A robot's head turns on a hollow shaft, and this piece holds the shaft's two bearings, 25 × 37 × 7 mm. It hangs under a 2 mm steel plate, whose underside is the datum, and centres itself in a 40.2 mm hole. Four M3 screws come from above on a 47 mm circle, at 45° to the x axis. The upper bearing ends level with the plate's top, and a 14 mm spacer parts the inner rings. The piece also holds a 5 × 30 mm hardened stop pin, parallel to the axis at 22.8 mm radius, 91.3° clockwise from +x seen from above, its lower end 44 mm below the datum. An arm strikes that pin 41.5 mm below the datum with up to 8 N m. A push on the head adds a tilting moment of 7 N m. A gearbox stands 28.5 mm from the axis. Annual quantity: 2,000.

Two bearing seats in line with a locating spigot make this a turned piece. I choose 6061-T6 bar: light, quick to cut and stiff enough for pressed rings.

The bearings and spacer set its length at 28 mm, of which 2 mm is the spigot in the plate. The 36.99 mm seats grip the outer rings against a shoulder of 34 mm bore. With bearing centres 21 mm apart, 7 N m becomes 333 N on each. The 54 mm outside leaves 1.5 mm to the gearbox.

The stop pin sits 12 mm deep in the lower face. At 22.8 mm radius, 8 N m is 351 N, acting 15.5 mm below that face, and the seat's peak pressure is about 69 MPa. Only 1.8 mm of metal parts the pin from the bearing seat, and 1.7 mm lies outside it. The blow, however, is tangential, where the ring is solid. The press is another matter. The pin, 5 m6, measures 5.004 to 5.012 mm. In a 4.97 mm hole that would be a press of 0.034 to 0.042 mm, or 0.7 to 0.8% of the diameter, while this alloy yields at 0.4%. The thin wall would bulge into the lower bearing's seat. I therefore ream the hole to 5 H7, which leaves a press of 0.012 mm at most, or 0.24%. The loosest pair has 0.008 mm of play, so the pin is bonded in with retaining compound.

The M3 threads are blind and 8 mm deep.

The model, in FreeCAD:

```python
"""Bearing housing. Two seats for 6805 bearings with a shoulder between them, and the seat of the stop pin.
Its origin lies on the axis, in the lower face; the plate's underside is at z = 26."""

import math
import FreeCAD as App
import Part
from FreeCAD import Vector

SHEET = 2  # thickness of the steel plate above
BEARING_6805 = (25, 28.8, 37, 7)
PRESS = 0.01
PAN_STOP = 85
HOUSING_D, HOUSING_H, HOUSING_SPIGOT, HOUSING_BORE, HOUSING_PCD = 54, 26, 40, 34, 47
STOP_PIN, STOP_PIN_SEAT, STOP_PIN_R = (5, 30), 12, 22.8  # ISO 8734; it hangs from the housing
STOP_PIN_ANGLE = PAN_STOP + math.degrees(math.asin(STOP_PIN[0] / 2 / STOP_PIN_R))  # clockwise from +x, seen from above
Z = Vector(0, 0, 1)
STOP_PIN_AT = App.Rotation(Z, -STOP_PIN_ANGLE).multVec(Vector(STOP_PIN_R, 0, 0))


def bolt_circle(pcd, count, start):
    return [(pcd / 2 * math.cos(a), pcd / 2 * math.sin(a)) for a in (math.radians(start + 360 * k / count) for k in range(count))]


def turned(run):
    """A body of revolution about Z. The run of (radius, height) is a closed polyline."""
    points = [Vector(r, 0, z) for r, z in run]
    section = Part.Face(Part.makePolygon(points + points[:1]))
    return section.revolve(Vector(0, 0, 0), Z, 360)


def tapped(at, size, depth):
    """A blind thread, downwards, with the tap drill's run-out and point."""
    core, drilled = {3: 2.5, 4: 3.3, 5: 4.2}[size] / 2, depth + 0.6 * size
    return turned([(0, 1), (size / 2, 1), (size / 2, -depth), (core, -depth), (core, -drilled), (0, -drilled - 0.6 * core)]).translated(at)


HOUSING_TOP, HOUSING_THREAD = HOUSING_H + SHEET, 8
HOUSING_OUTSIDE = [(HOUSING_D / 2 - 0.5, 0), (HOUSING_D / 2, 0.5), (HOUSING_D / 2, HOUSING_H - 0.5), (HOUSING_D / 2 - 0.5, HOUSING_H), (HOUSING_SPIGOT / 2, HOUSING_H), (HOUSING_SPIGOT / 2, HOUSING_TOP - 0.3), (HOUSING_SPIGOT / 2 - 0.3, HOUSING_TOP)]
SEAT_R = (BEARING_6805[2] - PRESS) / 2
HOUSING_SEAT = [(SEAT_R + 0.4, 0), (SEAT_R, 0.4), (SEAT_R, BEARING_6805[3]), (HOUSING_BORE / 2, BEARING_6805[3])]

housing = turned(HOUSING_OUTSIDE + [(r, HOUSING_TOP - z) for r, z in HOUSING_SEAT] + HOUSING_SEAT[::-1])
housing = housing.cut([tapped(Vector(x, y, HOUSING_H), 3, HOUSING_THREAD) for x, y in bolt_circle(HOUSING_PCD, 4, 45)])
pin, deep = STOP_PIN[0] / 2, STOP_PIN_SEAT  # reamed 5 H7; the pin is bonded in
housing = housing.cut(turned([(0, 0), (pin + 0.3, 0), (pin, 0.3), (pin, deep), (0, deep + 0.6 * pin)]).translated(STOP_PIN_AT))

result = housing
Part.show(result)
```
